This piece lets air into a fan module and keeps radio noise in. It is clamped between a moulded bezel and two ducts. Datum: its centre, in the ducts' end plane.

It must give seats for conductive gaskets, 4 wide, on all four sides: 75 long at top and bottom, 35 at the sides, 0.6 inside an 80 x 40 outline, starting 0.8 toward the bezel. The bezel's nose, 77.8 x 37.8 and 4.9 deep, fills the space inside them; in the middle of its top and bottom a pad 4.2 wide stands out level with the seats and carries the gasket there.

Five 3 mm screws, a 3.2 dowel and a 3 mm light rod pass at seven of the eight points 4 and 36 either side, 16 up and down. A strip 3 wide and 37 tall is stuck on the upright middle line and needs flat ground; a latch bears there with about 100 N, backed by the ducts' walls. On the ducts' side four flaps shut against the sheet, which also keeps their upright pins, 1.8 thick and 18.4 and 21.6 either side, in their open sockets. No opening may exceed 6 mm, and air needs as much area as possible. 60,000 a year.

Conducting, thin and stiff enough to clamp points to sheet: stainless 304, 0.4 thick, which needs no plating. The volume carries a progressive die.

The vents are hexagons of 4.2 across flats at 4.8 pitch. The webs are then 0.6, one and a half times the sheet, which the punches can hold. Across corners a vent measures 4.85, under the limit of 6. Of the pattern, 104 vents stay clear of the screw holes: 1,590 mm², half of 80 x 40. The middle is left plain, about 7 wide, for the strip. Each flap's pin lies across six webs, which keep it in.

Skirts 5 long are bent toward the bezel on all sides as gasket seats. The inside bend radius equals the sheet, and the corners stay open, so nothing is drawn. The long skirts are split by 4.8 in the middle, where the die's strip carries the part; the bezel's pads fill these gaps under the gaskets. Eight 3.6 holes cover all the points; seven pass screws, dowel and rod, and one stays empty.

The part in FreeCAD (millimetres):

```python
"""Screen, laid flat: y is up in the module, and z points to the bezel."""

import math

import FreeCAD as App
import Part
from FreeCAD import Vector

FAN = 40
FAN_PITCH = 32
AXIS = FAN / 2  # distance of the fans' axes from the middle
HOLES = [(x + a * FAN_PITCH / 2, b * FAN_PITCH / 2) for x in (-AXIS, AXIS) for a in (-1, 1) for b in (-1, 1)]
BAY_PLAY, SQUEEZE = 0.4, 0.5
GASKET_T = 1.5
SKIRT_IN = GASKET_T - SQUEEZE - BAY_PLAY  # the skirts lie so far inside the fans' outline
SCREEN_T = 0.4
SCREEN_R = 0.4
SCREEN_CORNER = 0.8
SCREEN_SKIRT, SKIRT_END, SKIRT_GAP = 5, 2.5, 4.8
VENT, VENT_PITCH, VENT_SHIFT, SCREEN_HOLE = 4.2, 4.8, 2.5, 3.6
LONG_GASKET, SIDE_GASKET = 2 * (FAN - SKIRT_END), FAN - 2 * SKIRT_END


def vents():
    """Centres of the honeycomb, clear of the screw holes and the strip."""
    step = VENT_PITCH * math.sqrt(3) / 2
    field = [(AXIS + VENT_SHIFT + i * step, (j + 0.25 - i % 2 / 2) * VENT_PITCH) for i in range(-4, 4) for j in range(-3, 4)]
    free = [p for p in field if min(math.dist(p, hole) for hole in HOLES) > 5]
    return [(side * x, y) for x, y in free for side in (-1, 1)]


def bar(width, run, z, radius):
    """Bar along y, standing on z, with its two lower edges rounded."""
    box = Part.makeBox(width, run, SCREEN_SKIRT, Vector(-width / 2, -run / 2, z))
    lower = [e for e in box.Edges if e.BoundBox.ZMax < z + 0.01 and e.BoundBox.YLength > run / 2]
    return box.makeFillet(radius, lower)


def opening(x, y):
    """Hexagonal vent, with two corners along x."""
    radius = VENT / 2 / math.cos(math.pi / 6)
    corners = [
        Vector(x + radius * math.cos(i * math.pi / 3), y + radius * math.sin(i * math.pi / 3), 0)
        for i in range(6)
    ]
    return Part.Face(Part.makePolygon(corners + corners[:1])).extrude(Vector(0, 0, SCREEN_T))


bend = SCREEN_R + SCREEN_T
channels = []
for span, run, angle in ((2 * FAN, SIDE_GASKET, 0), (FAN, LONG_GASKET, 90)):
    width = span - 2 * SKIRT_IN
    channel = bar(width, run, 0, bend).cut(bar(width - 2 * SCREEN_T, run, SCREEN_T, SCREEN_R))
    channels.append(channel.rotated(Vector(0, 0, 0), Vector(0, 0, 1), angle))
screen = channels[0].fuse(channels[1]).removeSplitter()
screen = screen.cut(
    Part.makeBox(SKIRT_GAP, FAN, 2 * SCREEN_SKIRT, Vector(-SKIRT_GAP / 2, -FAN / 2, -SCREEN_SKIRT))
)

length, height = 2 * (FAN - SKIRT_IN - bend), FAN - 2 * (SKIRT_IN + bend)
plate = Part.makeBox(length, height, SCREEN_T, Vector(-length / 2, -height / 2, 0))
plate = plate.makeFillet(SCREEN_CORNER, [e for e in plate.Edges if e.BoundBox.ZLength > SCREEN_T / 2])

openings = [opening(x, y) for x, y in vents()]
screws = [Part.makeCylinder(SCREEN_HOLE / 2, SCREEN_T, Vector(x, y, 0)) for x, y in HOLES]

result = screen.fuse(plate).removeSplitter().cut(openings + screws)
Part.show(result)
```
